- Job: left and right wall of a photo booth's lower cabinet, 240 mm high, bearing an upper tier of up to 15 kg. One design should fit both sides.
- Datum: the wall's outer face, and its middle from front to rear.
- Deck below: M6 screws at ±116, 14 in from the outer face, driven from above.
- Front and rear panels: 1.2 thick, 280 apart over their outsides, M5 at 57 above and below mid-height, 14 in.
- Shelf on top: M5 screws from above at ±60, 17 in.
- A clamp nut, 12 across, stands on the deck 31 in and 25 behind the middle.
- The battery, 138 deep and 160 high with 5 mm poles, must leave sideways. It sits 5 above the deck, from 44 ahead of the middle to 94 behind it. Fuses need access too.
- Earth: the upper tier holds a 230 V inverter, so this wall must be bonded to its neighbours through its screws, on seats free of paint.
- Indoor use, with knocks in vans. 400 a year.

Everything bolts to this wall's edges, so I make it a pan: 1.2 mm DC01, laser cut, with four 28 mm flanges that stiffen it and give the screws a seat. It is 277.6 deep, which leaves room for the two end panels.

Clinched M5 nuts sit in the front, rear and top flanges. The bottom flange has 7 mm holes for the deck screws. Directly above them the top flange has 11 mm holes, which pass the screw and the driver.

The bottom flange would foul the clamp nut, so it is cut back to 20 mm. The cut runs 40 mm to each side of the middle, although the nut needs only one side: that way the same part serves left and right.

For the same reason the hatch is centred. At 200 x 196 it still clears the battery's rear by 6 mm. The battery is lifted 17 mm over the sill. Four clinched M4 nuts beside the hatch take a cover. Powder coat finishes it, but the nuts' threads are masked, and so is a 12 mm spot round each 7 mm hole, on top of the flange where the deck screw's head sits: the earth bond runs through these screws.

CAD program (FreeCAD, mm):

```python
"""Lower side, lying on its outer face, z = 0. x runs along the cabinet's depth from its middle, y is up from mid-height; so UP below points into the cabinet, and REAR up the wall."""

import math

import FreeCAD as App
import Part
from FreeCAD import Vector

SKIN_T = 1.2
CLEAR = {3: 3.4, 4: 4.5, 5: 5.5, 6: 6.6, 8: 9}
CLINCH = {3: (4.2, 6.3, 1.5), 4: (5.4, 7.9, 2), 5: (6.4, 8.7, 2), 6: (8.7, 11, 4)}  # hole, body, height
DRIVER_HOLE = 11  # a driver's way through a flange
CAB_D, CAB_Y = 280, -68
CAB_FLANGE = 28
SIDE_D = CAB_D - 2 * SKIN_T
LOWER_W, LOWER_H = 308, 240
UPPER_W = 302
PANEL_INSET = 14
PANEL_PITCH = 114
CAB_BOLT, TIER_BOLT = 116, 60  # from the cabinet's middle
TIER_X = UPPER_W / 2 - PANEL_INSET
HATCH_W, HATCH_H, HATCH_LAP, HATCH_PITCH = 200, 196, 8, 150
HATCH_SCREWS = (HATCH_W + 2 * HATCH_LAP, HATCH_PITCH)
BATTERY_Y = -43
UP = Vector(0, 0, 1)
RIGHT = Vector(1, 0, 0)
REAR = Vector(0, 1, 0)


def flange(reach, length, height, t, turn=0, lap=0):
    """A wall bent up square, on an inside radius t, from a sheet that lies on z = 0. Its outside is at x = reach before the turn; above the bend it is lap longer at each end."""
    r = t
    outer = r + t

    def at(radius, angle):
        a = math.radians(angle)
        return Vector(reach - outer + radius * math.cos(a), -length / 2, outer + radius * math.sin(a))

    profile = Part.Wire([
        Part.Arc(at(outer, -90), at(outer, -45), at(outer, 0)).toShape(),
        Part.LineSegment(at(outer, 0), at(r, 0)).toShape(),
        Part.Arc(at(r, 0), at(r, -45), at(r, -90)).toShape(),
        Part.LineSegment(at(r, -90), at(outer, -90)).toShape(),
    ])
    bend = Part.Face(profile).extrude(Vector(0, length, 0))
    wall = Part.makeBox(t, length + 2 * lap, height - outer, Vector(reach - t, -length / 2 - lap, outer))
    return bend.fuse(wall).rotated(Vector(0, 0, 0), Vector(0, 0, 1), turn)


def box_tray(w, d, h, t):
    """A pan with four walls that close to 0.3 at the corners."""
    tray = Part.makeBox(w - 4 * t, d - 4 * t, t, Vector(-w / 2 + 2 * t, -d / 2 + 2 * t, 0))
    walls = [
        flange(reach / 2, length - 4 * t, h, t, turn, lap=t - 0.2)
        for turn, reach, length in ((0, w, d), (90, d, w), (180, w, d), (270, d, w))
    ]
    return tray.multiFuse(walls).removeSplitter()


def holes(d, points, way=UP, depth=12):
    """Cutters for round holes along way, each centred on its point."""
    return [Part.makeCylinder(d / 2, depth, Vector(*p) - way * (depth / 2), way) for p in points]


def grid(w, h):
    return [(s * w / 2, k * h / 2) for s in (-1, 1) for k in (-1, 1)]


def side_panel(h):
    side = box_tray(SIDE_D, h, CAB_FLANGE, SKIN_T)
    return side.cut(holes(CLINCH[5][0], [(x, y, PANEL_INSET) for x, y in grid(SIDE_D, PANEL_PITCH)], RIGHT))


side = side_panel(LOWER_H)
cutters = []
for k in (-1, 1):
    cutters += holes(CLEAR[6] + 0.4, [(k * CAB_BOLT, -LOWER_H / 2, PANEL_INSET)], REAR)
    cutters += holes(DRIVER_HOLE, [(k * CAB_BOLT, LOWER_H / 2, PANEL_INSET)], REAR)
    cutters += holes(CLINCH[5][0], [(k * TIER_BOLT, LOWER_H / 2, LOWER_W / 2 - TIER_X)], REAR)

# the bottom flange is cut back for the battery clamp's nut
notch_w = 2 * (BATTERY_Y - CAB_Y) + 30
cutters.append(Part.makeBox(notch_w, 4 * SKIN_T, CAB_FLANGE,
                            Vector(-notch_w / 2, -LOWER_H / 2 - 2 * SKIN_T, CAB_FLANGE - 8)))

hatch = Part.makeBox(HATCH_W, HATCH_H, SKIN_T, Vector(-HATCH_W / 2, -HATCH_H / 2, 0))
cutters.append(hatch.makeFillet(6, [e for e in hatch.Edges if e.Length < 2 * SKIN_T]))
cutters += holes(CLINCH[4][0], [(x, y, 0) for x, y in grid(*HATCH_SCREWS)])

result = side.cut(cutters)
Part.show(result)
```
